- Seals a supply cable where it enters an actuator's cover, and holds it against a pull of 100 N.
- Cable: rubber jacket, 7.5 mm across.
- Box in the cover: 14.5 mm bore, its floor at z = 0.
- A hollow screw closes the box from above; its nose comes to z = 8.0 when its flange seats.
- Floor and nose each have an 8.2 mm hole for the cable.
- Goes in over the cable's free end, by hand.
- Jets of water, grease on the inside, -25 to +65 °C.
- Yearly need: 20,000.

A plain sleeve, squeezed lengthwise, swells onto both the jacket and the box, so one part seals and grips. Nitrile stands the grease. It is pressed in a closed mould.

The outside is 14.4 mm at the wide end, to enter the box, and tapers by 1° a side to leave the mould. The bore is 7.2 mm there and slightly less at the far end, so it already grips the jacket before it is squeezed. At 8.3 mm free length the screw presses it by 0.3 mm. With 1.5 MPa on 188 mm² of jacket and a friction of 0.45, it should hold about 130 N.

The weak spot is volume: about 0.99 cm³ of rubber for 0.97 cm³ of room. Rubber hardly compresses, so the jacket and the gaps round the cable must take the rest, or the screw stops short. The free length of 8.3 mm leaves under 3% for them. A 9 mm sleeve has 11% too much, which is more than they can take: the box is full after 0.1 mm of the screw's 1 mm, and the flange won't seat. Grip and seating are to be tested.

CAD program (CadQuery, mm):

```python
"""Cable seal. Squeezed lengthwise in its closed box, it seals and grips the jacket: 1.5 MPa holds 130 N and 0.48 N m"""

import cadquery as cq

DRAFT = 1
GLAND_D = 16
GLAND_PITCH = 1.5
CABLE_SEAL_L = 8.3  # free; 9 would overfill the closed box by 11%
CABLE_SQUEEZE = 0.15
GLAND_BORE = GLAND_D - GLAND_PITCH
CABLE_D = 7.5

bore = cq.Workplane("XY").circle((CABLE_D - 2 * CABLE_SQUEEZE) / 2).extrude(CABLE_SEAL_L, taper=0.5)
seal = cq.Workplane("XY").circle((GLAND_BORE - 0.1) / 2).extrude(CABLE_SEAL_L, taper=DRAFT).cut(bore)

result = seal
```
